- Holds a robot's cable harness to the upper arm just before the elbow joint, which twists the cables by up to 118° either way. The twist must not travel past this point.
- Harness: six leads in a round bundle of 15, wrapped in foam tape 12 wide and 3 thick that should be squeezed to 2.
- Arm: a flat machined face with two M4 threads 44 apart; the harness runs midway between them, square to their line, and lies on the face.
- The cable jackets must not be cut or crushed.
- Fitted and removed with a hex key, inside a closed cover.
- One for each arm, 150 a year.

A saddle with a foot on each side is the simplest thing that presses a round bundle onto a flat face. The bundle with its squeezed tape measures 15 + 2 × 2 = 19 mm, so the saddle is 19 wide and 19 high inside. The feet bottom on the arm, and the tape's squeeze is then set by the metal rather than by how hard someone tightens the screws.

It is a strip of mild steel, 12 wide and 1.5 thick, laser cut and bent four times. Steel of that thickness keeps its shape when the harness tugs at it. The inside bend radius is 1.5. A single turn of the tape is only as wide as the strip and ends flush with its cut edges, so tape wound a little to one side, or leads that lean as they twist, can bring a jacket against bare steel. The tape is therefore wound in two turns side by side, edge to edge and not overlapped, which meet under the middle of the strip. Together they are 24 wide and stand out 6 on each side. The strip is deburred all round before it is bent, and its long edges, which the leads cross, are rounded to 0.3. The model below doesn't include the tape.

The strip is 54 long over its feet, with 4.5 holes at 44. The screw heads clear the saddle's sides by several millimetres, so a hex key goes straight in.

The part in FreeCAD (millimetres):

```python
"""J3 cable clamp."""

import FreeCAD as App
import Part
from FreeCAD import Vector

CLEARANCE = {3: 3.4, 4: 4.5, 5: 5.5, 6: 6.6}
J3_CLAMP_PITCH = 44
CLAMP_T, CLAMP_R, CLAMP_W = 1.5, 1.5, 12  # sheet, bend radius and width of the harness clamps
EDGE_BREAK = 0.3  # radius of the strip's long edges, which the leads cross; its ends and holes are deburred too

# A saddle over the harness. Between them lies foam tape, 3 thick and squeezed to WRAP.
WRAP = 2
pitch = J3_CLAMP_PITCH
screw = 4
bundle = (15, 15)  # its width and height
gap = bundle[0] + 2 * WRAP
height = bundle[1] + 2 * WRAP
length = round(pitch + 2.6 * screw)

end, inner, outer, top = length / 2, gap / 2, gap / 2 + CLAMP_T, height + CLAMP_T
outline = [
    (-end, 0), (-inner, 0), (-inner, height), (inner, height), (inner, 0), (end, 0),
    (end, CLAMP_T), (outer, CLAMP_T), (outer, top), (-outer, top), (-outer, CLAMP_T), (-end, CLAMP_T),
]
points = [Vector(x, -CLAMP_W / 2, z) for x, z in outline]
saddle = Part.Face(Part.makePolygon(points + points[:1])).extrude(Vector(0, CLAMP_W, 0))


def bend_edges(shape, levels):
    """The sharp edges across the strip at these heights, without those of its ends."""
    return [
        e for e in shape.Edges
        if abs(e.CenterOfMass.y) < 1e-4
        and e.BoundBox.YLength > CLAMP_W - 0.01
        and abs(e.CenterOfMass.x) < outer + 0.01
        and any(abs(e.CenterOfMass.z - z) < 1e-4 for z in levels)
    ]


# inside and outside of the bends
saddle = saddle.makeFillet(CLAMP_R, bend_edges(saddle, (CLAMP_T, height)))
saddle = saddle.makeFillet(CLAMP_R + CLAMP_T, bend_edges(saddle, (0, top)))

# long edges of the strip
long_edges = [
    e for e in saddle.Edges
    if abs(abs(e.CenterOfMass.y) - CLAMP_W / 2) < 1e-4 and abs(e.CenterOfMass.x) < end - 0.01
]
saddle = saddle.makeFillet(EDGE_BREAK, long_edges)

for s in (-1, 1):
    saddle = saddle.cut(Part.makeCylinder(CLEARANCE[screw] / 2, CLAMP_T + 2, Vector(s * pitch / 2, 0, -1)))

result = saddle
Part.show(result)
```
